A power module's handle plate rocks on this frame, which enters a housing from the front. Origin: centre of the plate's front face; x right, y rearward, z up, in mm.

1. Housing cavity: 76.7 x 35.7 at y 13, tapering to 76 x 35 at y 54. Side slots at z ±8, 6 high, y 37.2 to 40. Stop ribs at y 25.
2. Upright pins, 35 long: a coiled pivot pin, up to 3.35 across, at x 23, y 8; a 3 mm stop pin at x -28, y 18. The plate's lugs fill z ±10.7 to ±15.1.
3. Pin loads: 210 N and 200 N.
4. Screws, 2.9 across, at x ±34, z ±8 reach forward to y 36.5.
5. A 3 mm LED faces forward at x 33, z 0.
6. A spring, 7 across, ends at x -8, y 14, z -9.5.
7. Keep in a pawl (front edge y 43.8, on the cavity's floor) and its spring (front y 46.5, x 6.5 to 19.5, z -10.1).
8. V-0 plastic; 20,000 a year.

Two pins, a light and two springs need seats in one snap-in piece, which suits a moulding in V-0 polycarbonate. The base is a ring 11 mm deep with 2.5 mm walls, just outside the plate's lugs, so the pins bend over a short span.

Round ears carry the pivot pin in 3.4 mm holes, which pass the widest pin. Half of 210 N on an ear's net section of 3 x 2.4 mm gives 15 MPa. The stop pin sits in the ring itself, and the housing shuts it in.

Four arms reach back to barbs that stand 1.2 mm out. Snapping in bends each by about 1 mm, a strain of 1.5 x 2.2 x 1.05 / 12.5² = 2.2%, which polycarbonate takes. The arms pass 0.5 mm outside the screws, which then lock them.

A tongue ends 0.4 mm in front of the pawl, and a rib on it keeps the return spring in. A cup seats the other spring.

CAD program (CadQuery, mm):

```python
"""Latch frame. Carries both pins and the LED, snaps into the housing, and shuts in pawl and spring."""

from math import acos, atan2, cos, hypot, radians, sin, tan
import cadquery as cq

PLATE_W = 87.4
CASE_W = 80
CASE_H = 39
CASE_Y = 56  # where the housing meets the steel case
SIDES = (1, -1)
DRAFT = 0.5
LIGHT_X = 33
PIVOT_X = 23
PIVOT_Y = 8
STOP_X, STOP_Y = -28, 18  # the stop pin
PIVOT, STOP = (PIVOT_X, PIVOT_Y), (STOP_X, STOP_Y)
EAR_R = 3.2
EAR_ROOT = 16
PIN_SEATS = {PIVOT: 3.4, STOP: 3.2}  # the ears pass an ISO 8750 pin as sold, 3.15 to 3.35 across
FINGER_R = 1.5
WALL = 2
RIB = 1.4
PLAY = 0.15
ROOM = 0.3
BACK_Y = CASE_Y - WALL
INNER_X, INNER_Z = CASE_W / 2 - WALL, CASE_H / 2 - WALL
SLOT_Y, SLOT_L, SLOT_H, SLOT_Z = 37.2, 2.8, 6, 8
FRAME_Y = 14
FRAME_L = 11
FRAME_T = 2.5
LED_SEAT = 3
ARM_W, BARB, CATCH_Y = 8.5, 1.2, SLOT_Y + ROOM
FRAME_X, FRAME_Z = (v + (BACK_Y - FRAME_Y) * tan(radians(DRAFT)) - PLAY for v in (INNER_X, INNER_Z))
PAWL_T = 2
PAWL_W = 10
PAWL_X, PAWL_Y, PAWL_Z = PIVOT_X - FINGER_R - 0.05 - PAWL_T, BACK_Y - 0.2, -INNER_Z + 0.2  # its heel
SPRING_L = 13
SPRING_X = PAWL_X - SPRING_L
SPRING_Z = PAWL_Z + 7.2
FLAG_D = 7
FLAG_X = -8
FLAG_Z = -9.5
FLAG_SEAT = 2.5


def drafted(xs, ys, zs, radius=0):
    """A box that has its full size at ys[0] and tapers toward ys[1]."""
    normal = (0, 1 if ys[1] > ys[0] else -1, 0)
    plane = cq.Plane((sum(xs) / 2, ys[0], sum(zs) / 2), (1, 0, 0), normal)
    root = cq.Sketch().rect(abs(xs[1] - xs[0]), abs(zs[1] - zs[0]))
    if radius:
        root = root.vertices().fillet(radius)
    return cq.Workplane(plane).placeSketch(root).extrude(abs(ys[1] - ys[0]), taper=DRAFT)


def span(middle, size):
    return middle - size / 2, middle + size / 2


def lug(z, root, tip, radius, y, thickness):
    """A flat lug that tapers from a span of x at y down to a round tip."""
    ends = []
    for x, side in zip(root, SIDES):
        dx, dy = x - tip[0], y - tip[1]
        angle = atan2(dy, dx) + side * acos(radius / hypot(dx, dy))
        ends.append((tip[0] + radius * cos(angle), tip[1] + radius * sin(angle)))
    return (
        cq.Workplane("XY", origin=(0, 0, z))
        .moveTo(root[0], y)
        .lineTo(*ends[0])
        .threePointArc((tip[0], tip[1] - radius), ends[1])
        .lineTo(root[1], y)
        .close()
        .extrude(thickness, both=True)
        .intersect(drafted(span(0, PLATE_W), (y, tip[1] - radius - 1), span(z, thickness)))
    )


ring, tip_y = (FRAME_Y, FRAME_Y + FRAME_L), SLOT_Y + SLOT_L - 0.1
lean = tan(radians(DRAFT))
frame = drafted(span(0, 2 * FRAME_X), ring, span(0, 2 * FRAME_Z), 4).cut(
    drafted(span(0, 2 * (FRAME_X - FRAME_T + FRAME_L * lean)), ring[::-1], span(0, 2 * (FRAME_Z - FRAME_T + FRAME_L * lean)), 2)
)
face = FRAME_X - (CATCH_Y - FRAME_Y) * lean
barb = [(face - 1, CATCH_Y), (face + BARB, CATCH_Y), (face + BARB - 0.02, CATCH_Y + 0.4), (face - 0.2, tip_y), (face - 1, tip_y)]
for s in SIDES:
    frame = frame.union(lug(s * (FRAME_Z - FRAME_T / 2), span(PIVOT_X, EAR_ROOT), PIVOT, EAR_R, FRAME_Y, FRAME_T))
    for j in SIDES:
        frame = frame.union(drafted((s * (FRAME_X - FRAME_T), s * FRAME_X), (FRAME_Y, tip_y), span(j * SLOT_Z, ARM_W)))
        frame = frame.union(
            cq.Workplane("XY", origin=(0, 0, j * SLOT_Z))
            .polyline([(s * x, y) for x, y in barb])
            .close()
            .extrude(SLOT_H / 2 - ROOM, both=True)
        )
frame = (
    frame.union(drafted((SPRING_X, FRAME_X - 4.5), (FRAME_Y, PAWL_Y - PAWL_W - 0.4), (-FRAME_Z, FRAME_T - FRAME_Z)))
    .union(drafted(span(SPRING_X + 4, 2), (FRAME_Y, PAWL_Y - PAWL_W + 1.8), (1 - FRAME_Z, SPRING_Z + 2)))
    .union(drafted((LIGHT_X - 3.5, FRAME_X - 1), (FRAME_Y, FRAME_Y + LED_SEAT), span(0, 7), 1))
    .cut(cq.Workplane("XZ", origin=(LIGHT_X, FRAME_Y, 0)).circle(3.2 / 2).extrude(-LED_SEAT))
)

seat = FLAG_D / 2 + ROOM  # a cup for the flag spring, on a tab
flare = FLAG_SEAT * tan(radians(2))
cup_at, front = cq.Vector(FLAG_X, FRAME_Y, FLAG_Z), cq.Vector(0, -1, 0)
frame = (
    frame.union(drafted(span(FLAG_X, 2 * (seat + WALL)), (FRAME_Y, FRAME_Y + FRAME_T), (0.2 - FRAME_Z, FLAG_Z + seat + WALL), 1))
    .union(cq.Workplane(obj=cq.Solid.makeCone(seat + RIB, seat + RIB - flare, FLAG_SEAT, cup_at, front)))
    .cut(cq.Workplane(obj=cq.Solid.makeCone(seat, seat + flare, FLAG_SEAT, cup_at, front)))
)

for at, diameter in PIN_SEATS.items():
    frame = frame.cut(cq.Workplane("XY").center(*at).circle(diameter / 2).extrude(CASE_H, both=True))

result = frame
```
